- Keeps an aluminium piston from touching its bore in an air cylinder. A separate seal holds the air.
- Bore: 20 mm, anodised aluminium, greased once for life.
- Groove in the piston: 18 mm root, 2.6 mm wide. The piston is one piece, 19.5 mm across, and the ring has to get over it by hand.
- Side force up to 73 N, sliding 10 mm at up to 500 mm/s.
- Must run free from -20 to 80 °C with little play. No copper and no PTFE.
- Quantity: 10,000 a year.

Acetal slides on a greased anodised bore without PTFE, and 73 N on 20 × 2.5 mm is only 1.5 MPa.

Heat decides the shape. Between 20 and 80 °C a closed acetal ring would grow about 0.10 mm more than the aluminium bore, twice the play I want. So the ring is slit with a 2 mm gap. Its extra length then goes into the gap, about 0.3 mm, and only the 0.975 mm wall sets the play: 0.05 mm on the diameter. The slit also lets it spring open over the piston.

It is turned and bored in one chucking to keep the wall even, then slit. At 2.5 mm wide it has 0.1 mm of freedom in its groove. The outer edges are broken by 0.15 mm.

CAD program (FreeCAD, mm):

```python
"""Guide ring. Split, so that it springs on and only its wall sets the play, warm or cold."""

import FreeCAD as App
import Part
from FreeCAD import Vector

BORE = 20  # H8, Ra 0.4, anodised and greased for life
EDGE_BREAK = 0.15  # on both outer edges
GUIDE_PLAY = 0.05  # on the diameter, of the guide ring in the bore
GUIDE_ROOT = 18
GUIDE_D, GUIDE_L, GUIDE_GAP = BORE - GUIDE_PLAY, 2.5, 2


def circles_at(part, *spots):
    """The round edges of a turned piece at each (diameter, z)."""
    return [e for e in part.Edges if isinstance(e.Curve, Part.Circle) for d, z in spots if abs(2 * e.Curve.Radius - d) < 1e-4 and abs(e.Curve.Center.z - z) < 1e-4]


ring = Part.makeCylinder(GUIDE_D / 2, GUIDE_L)
ring = ring.cut(Part.makeCylinder(GUIDE_ROOT / 2, GUIDE_L))
ring = ring.makeChamfer(EDGE_BREAK, circles_at(ring, (GUIDE_D, 0), (GUIDE_D, GUIDE_L)))
ring = ring.cut(Part.makeBox(GUIDE_GAP, GUIDE_D / 2, GUIDE_L, Vector(-GUIDE_GAP / 2, GUIDE_D / 4, 0)))

result = ring
Part.show(result)
```
